Dry treats of 8 to 14 mm drop into a roofed channel 18 mm wide and 15 mm deep and are knocked out of its front by this piece, of which 20,000 are needed a year. The datum is the level of the channel's flat floor, which has a 1 mm dish for the treat, under the middle of the 17.7 mm drop hole, with x sideways and y to the rear: a 3 mm steel rod runs along y at x 27, z 6.2, a spring on it pushes forward with 2.4 to 5.2 N from a seat at y 59.5, and a crank at (32, -9.2), of 12 mm radius with a 3.4 mm pin ending at z 8.1, draws the piece back 21 mm and slips off it 2 mm outside its own axis. Beyond y 8 the channel's wall on that side is only 4.5 mm high, its rear wall is at y 36.5, the crank's web is at z 11.7, the housing's floor below the crank rises outward to z 3.3 at x 34, and a rubber bumper at x 14.6, z 8.2 ends the forward stroke with its rear face at y 9.8.

Crumbs will lie in the channel, so nothing in there should guide the piece. Only a paddle runs in it, with about 0.5 mm at each side, and an arm over the low wall joins it to a slide on the rod. One guide remains in there: on a round rod the piece can turn, and only the channel's floor and roof, 0.15 mm under the paddle and 0.3 mm over it, stop that. The floor so carries part of the piece's 5 g, and fine crumbs can rub there.

I mould it in acetal, which slides on steel without grease. It must be light, since the spring's energy is shared between piece and treat. The paddle is therefore hollow from below, with walls under 2 mm.

The slide has two eyes 3 mm thick, 32 mm apart overall, with 3.2 mm bores. The crank pulls up to 7 mm beside the rod, and the long span turns that into little more than 1 N at each eye. On the way forward the common centre of mass of the whole piece and the treat lies about 20 mm beside the rod, which makes about 3 N at each eye. With a friction coefficient of 0.2 that costs about 1 N of the spring's 5.2 N, so the slide doesn't jam. The front eye is also the crank's follower and ends 2 mm outside the crank's axis, where the pin slips off. The spring pushes on the rear eye, in line with the rod. The arm's front face meets the bumper.

The part in build123d (millimetres):

```python
"""Plunger. A paddle on the arm of a slide. Spring and crank both act at the guide rod, so the paddle runs free of the channel's walls.
The brief's datum lies at (0, 5.5, 209) here."""

import math
from build123d import *

DRAFT = math.tan(math.radians(0.6))
CUT = Mode.SUBTRACT
OUTLET_Z = 209
DECK_Z = 224
CHANNEL_W = 18
CHANNEL_REAR = 42
PLUNGER_Y, STROKE, ARM_Y, ARM_T, ARM_Z = -2.5, 21, 15.3, 3.5, 214
PLUNGER_L = CHANNEL_REAR - PLUNGER_Y - STROKE - 1
ROD_X = 27
ROD_Z = 215.2
ROD_D = 3
SLIDE_Y = -11
SLIDE_L = 32
CRANK_R = 12
CRANK_PIN = 3.4
CRANK_Z = 220.7
CRANK_AT = (32, SLIDE_Y + STROKE - CRANK_R - CRANK_PIN / 2)


def rod(start, way, d, length, d_end=None):
    plane = Plane(start, z_dir=way)
    return Solid.make_cylinder(d / 2, length, plane) if d_end is None else Solid.make_cone(d / 2, d_end / 2, length, plane)


def block(x0, x1, y0, y1, tip, root, r=0.0, lean=DRAFT):
    """An upright rib or pocket with the given plan at its tip, drafted toward its root."""
    plan = Face.make_rect(abs(x1 - x0), abs(y1 - y0), Plane(((x0 + x1) / 2, (y0 + y1) / 2, tip)))
    return drafted(plan.fillet_2d(r, plan.vertices()) if r else plan, root - tip, lean)


def drafted(plan, rise, lean=DRAFT):
    """A level face of lines and arcs, raised or sunk with its sides leaning outward."""
    at = plan.center()
    prism = Solid.extrude(plan, (0, 0, rise))
    sides = [f for f in prism.faces() if abs(f.normal_at().Z) < 0.5]
    return prism.draft(sides, Plane(at, z_dir=(0, 0, -rise)), math.degrees(math.atan(lean)))


def round_top(solid, r):
    return solid.fillet(r, solid.faces().sort_by(Axis.Z)[-1].edges())


def outline(corners, r=0.0, on=Plane.XY):
    face = Face(Wire.make_polygon([Vector(*c) for c in corners]))
    face = face if face.normal_at().Z > 0 else -face
    return on * (face.fillet_2d(r, face.vertices()) if r else face)


PADDLE_TOP, SLIDE_TOP = DECK_Z - 0.3, CRANK_Z - 0.3


def plunger_bore():
    return rod((ROD_X, SLIDE_Y - 1, ROD_Z), (0, 1, 0), ROD_D + 0.2, 100)


w, rear, inner, outer, low, eye = CHANNEL_W / 2 - 0.5, PLUNGER_Y + PLUNGER_L, ROD_X - 4.2, ROD_X + 3, ROD_Z - 2.9, 3
front, back, arm = SLIDE_Y + 0.05, SLIDE_Y + SLIDE_L - 0.04, ARM_Y + 0.08
heel, toe = CRANK_AT[0] - CRANK_R - 1, CRANK_AT[0] + 2   # the follower's two ends: the crank's pin slips off the outer one
with BuildPart() as slide:   # follower, rail, arm and the two eyes
    with BuildSketch(mode=Mode.PRIVATE) as plan:
        Polygon((heel, front), (toe, front), (toe, front + eye), (inner + 2.2, front + eye), (inner + 2.2, back - eye), (outer, back - eye), (outer, back), (inner, back),
                (inner, ARM_Y + ARM_T), (w - 1, ARM_Y + ARM_T), (w - 1, arm), (inner, arm), (inner, front + eye), (heel, front + eye), align=None)
        fillet(plan.vertices().filter_by_position(Axis.X, inner - 1, inner + 3).filter_by_position(Axis.Y, front, back - 1), 1)
    add(drafted(plan.face().moved(Pos(0, 0, low)), SLIDE_TOP - low))
    for y, depth, relief in ((arm - 2, 10, [(0, low), (inner - 1.5, low), (w + 3, ARM_Z), (0, ARM_Z)]), (front - 1, 8, [(toe + 1, low), (toe + 1, ROD_Z + 2), (outer, low)])):
        extrude(outline(relief, on=Plane.XZ.offset(-y)), amount=-depth, mode=CUT)   # over the channel's wall, and over the housing's floor
with BuildPart() as plunger:
    add(block(-w, w, PLUNGER_Y, rear, OUTLET_Z + 0.15, PADDLE_TOP))
    add(slide.part)
    fillet(plunger.edges(Select.NEW), 0.8)
    add(round_top(block(1.8 - w, w - 1.8, PLUNGER_Y + 1.8, rear - 1.6, PADDLE_TOP - 1.6, OUTLET_Z - 1, 1), 0.9), mode=CUT)
    add(plunger_bore(), mode=CUT)

result = plunger.part
```
